A lift table's rams push on a solid steel cross beam, 100 mm wide and 40 mm thick, welded between two arms. The ram's pin is offset from the beam, so each ram also twists it. We need a reinforcement for the beam's underside at each arm.

Measure along the beam from the arm's flat inner face. The ram's two lugs, 12 mm thick, are centred at 43 and 97 mm. They stand against one long side of the beam and reach 9 mm below its underside. Together they put in up to 2.8 kN m of twist, half each, and all of it leaves through the arm at 0. The beam's flat underside is free over its whole 100 mm width, and the arm's face carries on below it.

The twist comes with every lift, 100,000 times. We would like shear from twist under 45 N/mm² all along. 1000 a year.

Between the arm and the first lug the bare beam carries the whole twist: 2.8 kN m / (0.26 x 100 x 40²) is 67 N/mm². Past that lug only half is left, about 34, which the beam can take alone. So the reinforcement has to cover the first 49 mm and may end before the second lug.

A 15 mm thick piece makes the section 55 mm deep and brings the shear to about 39. It is as wide as the beam, 100 mm. Its lower face is 57 mm long and its upper one 83 mm, so the slanted end lets the section fade out between the lugs without a square step. The other end is square and meets the arm.

It is S355, like the beam, as it is welded all round. Flat bar sawn with one slanted cut gives the whole shape but for two bevels. The long sides lie flush with the beam's, so with square edges they would leave no corner for a fillet weld, while the 39 N/mm² needs each side seam to carry up to about 410 N per mm of length. Both upper long edges therefore have a 10 mm x 45° bevel, which is filled with weld: 410 / 10 is 41 N/mm². On the lugs' side, that weld is ground flush before the lugs go on.

The part in FreeCAD (millimetres):

```python
"""Beam haunch. Welded all round under the head beam, where a ram twists it. Its square end, on y = 0, meets the arm."""

import math
import FreeCAD as App
import Part
from FreeCAD import Vector

HEAD_BEAM_W = 100
HAUNCH_L, HAUNCH_T, HAUNCH_MITRE = 70, 15, 60  # under the head beam's ends
HAUNCH_BEVEL = 10  # at 45 degrees along both upper long edges, filled with weld

run = HAUNCH_T / 2 * math.tan(math.radians(HAUNCH_MITRE))
x = -HEAD_BEAM_W / 2
profile = Part.makePolygon([
    Vector(x, 0, 0),
    Vector(x, 0, -HAUNCH_T),
    Vector(x, HAUNCH_L - run, -HAUNCH_T),
    Vector(x, HAUNCH_L + run, 0),
    Vector(x, 0, 0),
])
haunch = Part.Face(profile).extrude(Vector(HEAD_BEAM_W, 0, 0))
for s in (-1, 1):
    bevel = Part.makePolygon([
        Vector(s * x, 0, 0),
        Vector(s * (x + HAUNCH_BEVEL), 0, 0),
        Vector(s * x, 0, -HAUNCH_BEVEL),
        Vector(s * x, 0, 0),
    ])
    haunch = haunch.cut(Part.Face(bevel).extrude(Vector(0, 2 * HAUNCH_L, 0)))  # runs out past the slanted end

result = haunch
Part.show(result)
```
